Cover and backbone of a twelve-channel pipette's head. Heights are from its lower edge, on the head's centre.
- Below: a rack 114 × 20 mm, corners R4.5. Its walls rise 13.5 mm inside, 8.3 mm from the mid-plane, with holes for countersunk ST2.2 screws at x = ±18, height 4, reached from behind.
- Two plates top out at 15.5, their edges 8.15 mm from the mid-plane. Cones push them up at x = ±9, ±27 and ±45, with up to 40 N on one; back them.
- A crossbar, 105 × 13.6 mm, rises to 67. At x = 0 its sleeves on the guide rods reach 7.5 mm from the mid-plane.
- Two 2.5 mm guide rods, 5.25 mm before and behind the centre, end at 71.4; locate them.
- A 7.6 mm stem passes up the axis.
- Above: a 13 mm pivot from 71.9 to a flange at 78.4. An O-ring, 13 × 1.5, is squeezed to 1.2 under the flange.
- An M20 × 1 collar lands at 71.8.
- Tilting moment at the neck: 1,980 N mm.
- Ethanol wipes; 3,000 yearly.

The housing is a deep cup with a threaded neck. I mould it in PC-ABS on one long core, with two slides for the faces and the neck. Inside and outside both have 0.6° of draft, so the side walls stay 1.6 mm thick.

Sixteen ribs, 1.4 mm wide at the foot, end on the plates and back them against the cones. They stand only about 0.7 mm proud there, because the crossbar passes them with about 0.25 mm to spare at the top of its travel. Their hold under 40 N is to be tested.

A slot under the neck locates both guide rods, with flared mouths to lead them in.

The collar lands on a shoulder 21.9 mm across, but the body is only 18.5 mm deep up there, so the neck runs out into both faces.

A recess in the neck's end leaves 1.2 mm under the flange for the O-ring. The wall outside it is about 1 mm at the thread's root. Even there the moment gives 1,980 / 233 mm³ = 8.5 N/mm².

The model, in CadQuery:

```python
"""Head housing. Its lower edge lies at z = 21.5, so the brief's heights are z - 21.5."""

import math
import cadquery as cq

DRAFT = 0.6
SLOPE = math.tan(math.radians(DRAFT))
CLEAR_D = 2.5
FLAT_HEAD_D = 3.8
PITCH = 9
SWIVEL_SEAL = (13, 1.5)
HEAD_W, HEAD_T, HEAD_R, HEAD_WALL, CROWN_R, CROWN_WALL = 114, 20, 4.5, 1.6, 680, 1.3
HEAD_Z = 21.5
HEAD_TOP = 92.1
BLEND_Z = 60
BLEND_D = 22
PLATE_Z = 35
PLATE_T = 2
HEAD_SCREWS = [(x * PITCH, 25.5) for x in (-2, 2)]
CROSSBAR_T = 13.6
GUIDES = [(0, side * 5.25) for side in (-1, 1)]  # two ground rods keep the crossbar square
GUIDE_D = 2.5
COLLAR_Z = 93.3
NECK_THREAD = 20
NECK_TOP = 99.7
NECK_FLOOR, PIVOT_D, GLAND_D, GLAND_Z = 93, SWIVEL_SEAL[0], 16.8, 98.7  # the head turns on the pivot; the O-ring lies in the neck's end
TUBE_D = 7.6


def level(z):
    return cq.Workplane("XY", origin=(0, 0, z))


def pillar(x, y, d, z0, z1, draft=DRAFT):
    """A round pillar along z that widens from z0 to z1."""
    length = abs(z1 - z0)
    return cq.Solid.makeCone(
        d / 2,
        d / 2 + length * math.tan(math.radians(draft)),
        length,
        cq.Vector(x, y, z0),
        cq.Vector(0, 0, 1 if z1 > z0 else -1),
    )


def countersink(x, y, z):
    """Seat and hole for a countersunk screw that enters a face at y from behind."""
    return (
        cq.Workplane("XY", origin=(x, y, z))
        .polyline([
            (0, 1),
            (FLAT_HEAD_D / 2, 1),
            (FLAT_HEAD_D / 2, 0),
            (CLEAR_D / 2, (CLEAR_D - FLAT_HEAD_D) / 2),
            (CLEAR_D / 2, -2.5),
            (0, -2.5),
        ])
        .close()
        .revolve(360, (0, 0), (0, 1))
    )


def head_prism(inset, z0, z1, taper=DRAFT):
    """The head's outline, inset all round at z0 and narrowing toward z1."""
    outline = (
        cq.Sketch()
        .rect(HEAD_W - 2 * inset, HEAD_T - 2 * inset)
        .vertices()
        .fillet(HEAD_R - inset)
    )
    return level(z0).placeSketch(outline).extrude(z1 - z0, taper=taper)


def crowned(inset, drop):
    """The housing's solid under its arched shoulders, inset all round and lowered by drop."""
    arch = (
        cq.Workplane("XZ", origin=(0, HEAD_T, HEAD_TOP - CROWN_R))
        .circle(CROWN_R - drop)
        .extrude(2 * HEAD_T)
    )
    return head_prism(inset, HEAD_Z, COLLAR_Z).intersect(arch)


def head_room():
    """The inside of the housing, with the way up to the neck, the seats of the guide rods, and ribs that back the spring plates."""
    room = crowned(HEAD_WALL, CROWN_WALL).faces(">Z").edges().fillet(0.6)
    room = room.union(pillar(0, 0, TUBE_D + 0.7, NECK_FLOOR, HEAD_TOP - 4))

    span = 2 * GUIDES[1][1]
    depth = NECK_FLOOR - (HEAD_TOP - 4)
    wide = GUIDE_D + 2 * depth * SLOPE
    seats = (
        level(HEAD_TOP - 4)
        .slot2D(span + wide, wide, 90)
        .workplane(offset=depth)
        .slot2D(span + GUIDE_D, GUIDE_D, 90)
        .loft()
    )
    room = room.union(seats)
    for x, y in GUIDES:
        room = room.union(pillar(x, y, GUIDE_D - 0.2, HEAD_TOP - 0.6, HEAD_TOP - 2, 30))  # lead-ins

    height = HEAD_TOP - PLATE_Z
    growth = 2 * height * math.tan(math.radians(0.55))
    rib = (
        level(PLATE_Z + PLATE_T)
        .rect(1.4, 3)
        .workplane(offset=height)
        .rect(1.4 + growth, 3 + growth)
        .loft()
    )
    for x in (-5, -4, -3, -1, 1, 3, 4, 5):
        for side in (-1, 1):
            room = room.cut(rib.translate((x * PITCH, side * (CROSSBAR_T / 2 + 0.75 + 1.5), 0)))
    return room


face = HEAD_T / 2 - (BLEND_Z - HEAD_Z) * SLOPE
housing = crowned(0, 0).faces(">Z").edges().fillet(2.2)

# the neck runs out into both faces
rim = [
    (BLEND_D / 2, HEAD_TOP - 2.5),
    (BLEND_D / 2 - 0.05, COLLAR_Z),
    (NECK_THREAD / 2, COLLAR_Z),
    (NECK_THREAD / 2, NECK_TOP),
    (0, NECK_TOP),
    (0, BLEND_Z),
    (face - 0.03, BLEND_Z),
]
neck = (
    cq.Workplane("XZ")
    .polyline(rim)
    .threePointArc((face + 0.45, (BLEND_Z + rim[0][1]) / 2), rim[0])
    .close()
    .revolve(360, (0, 0), (0, 1))
)

housing = (
    housing.union(neck)
    .cut(head_room())
    .cut(pillar(0, 0, PIVOT_D + 0.2, NECK_FLOOR, NECK_TOP))
    .cut(pillar(0, 0, GLAND_D, GLAND_Z, NECK_TOP))
)
for x, z in HEAD_SCREWS:
    housing = housing.cut(countersink(x, HEAD_T / 2 - (z - HEAD_Z) * SLOPE, z))

result = housing
```
